- Slides in a directional valve's bore to join pump P and tank T to work ports A and B. At the middle it blocks all four.
- Datum: middle of the bore. The bore is 12 mm, honed, in an iron body. Galleries 5 mm wide lie at 0 (P), +9 (A) and -9 mm (B); tank galleries 4.5 mm wide lie at ±17.5 mm.
- Travel: 2.6 mm each way, for 40 L/min.
- Sprung centring washers with 5.5 mm holes rest on body seats at ±21.5 mm. At centre they must touch the spool too, without play.
- Push pins, 5 mm in diameter, meet its ends at ±30 mm and push with at most 210 N.
- Pressure: 315 bar at P, A and B, 160 bar at T and both ends.
- Leakage from P to T at centre: under 100 mL/min at 315 bar and 32 mm²/s.
- Filtered mineral oil; 20,000 a year.

Leakage sets the fit and the lands. Each land is 7.4 mm wide over a 5 mm gallery, so it overlaps 1.2 mm at each edge. With 4 µm of radial clearance, πdc³Δp/(12μL) gives about 11 mL/min at 0.028 Pa·s, for a centred spool.

Shifted 2.6 mm, a land opens 1.4 mm, or π × 12 × 1.4 = 53 mm². The other land stops 0.2 mm short of the P gallery, so it doesn't throttle the inlet. The 7.5 mm shank leaves 69 mm² round it, more than the open edge.

Five grooves on each land even out the pressure round it. At centre they all lie over the gallery, so the overlaps stay whole.

The shank ends at ±21.5 mm, level with the washer seats, and 5 mm stems pass through the washers to the push pins.

It is turned from 100Cr6 bar, hardened and ground. The steel resists wear and expands nearly as the iron does, which keeps the 8 µm of play when warm.

The part in FreeCAD (millimetres):

```python
"""Spool."""

import FreeCAD as App
import Part
from FreeCAD import Vector

EDGE = 0.4  # chamfer of turned edges
BORE = 12
GALLERY_W = 5
GALLERY_PITCH = 9
SEAT_AT = 21.5
OVERLAP = 1.2
SPOOL_PLAY = 0.008
LAND_D, LAND_W = BORE - SPOOL_PLAY, GALLERY_W + 2 * OVERLAP
SHANK_D, STEM_D, STEM_AT, ROOT_R = 7.5, 5, 30, 1
BALANCE_W, BALANCE_D, BALANCE_PITCH = 0.4, 11.6, 1.1  # at centre all grooves lie over the gallery, and each overlap seals unbroken
BALANCE_AT = [side * GALLERY_PITCH + step * BALANCE_PITCH for side in (-1, 1) for step in range(-2, 3)]


def rod(d, z0, z1):
    """A round step about z."""
    return Part.makeCylinder(d / 2, z1 - z0, Vector(0, 0, z0))


def rims(shape, d, *heights):
    """The round edges of diameter d at those heights."""
    return [e for e in shape.Edges
            if isinstance(e.Curve, Part.Circle) and abs(2 * e.Curve.Radius - d) < 1e-3
            and any(abs(e.Curve.Center.z - z) < 1e-3 for z in heights)]


lands = [side * GALLERY_PITCH - LAND_W / 2 for side in (-1, 1)]
spool = rod(STEM_D, -STEM_AT, STEM_AT).fuse(rod(SHANK_D, -SEAT_AT, SEAT_AT)).removeSplitter()
for z in lands:
    spool = spool.fuse(rod(LAND_D, z, z + LAND_W)).removeSplitter()
    spool = spool.makeFillet(ROOT_R, rims(spool, SHANK_D, z, z + LAND_W))
spool = spool.makeChamfer(EDGE, rims(spool, STEM_D, -STEM_AT, STEM_AT))
for z in BALANCE_AT:
    z0, z1 = z - BALANCE_W / 2, z + BALANCE_W / 2
    spool = spool.cut(rod(BALANCE_D + 2, z0, z1).cut(rod(BALANCE_D, z0, z1)))

result = spool
Part.show(result)
```
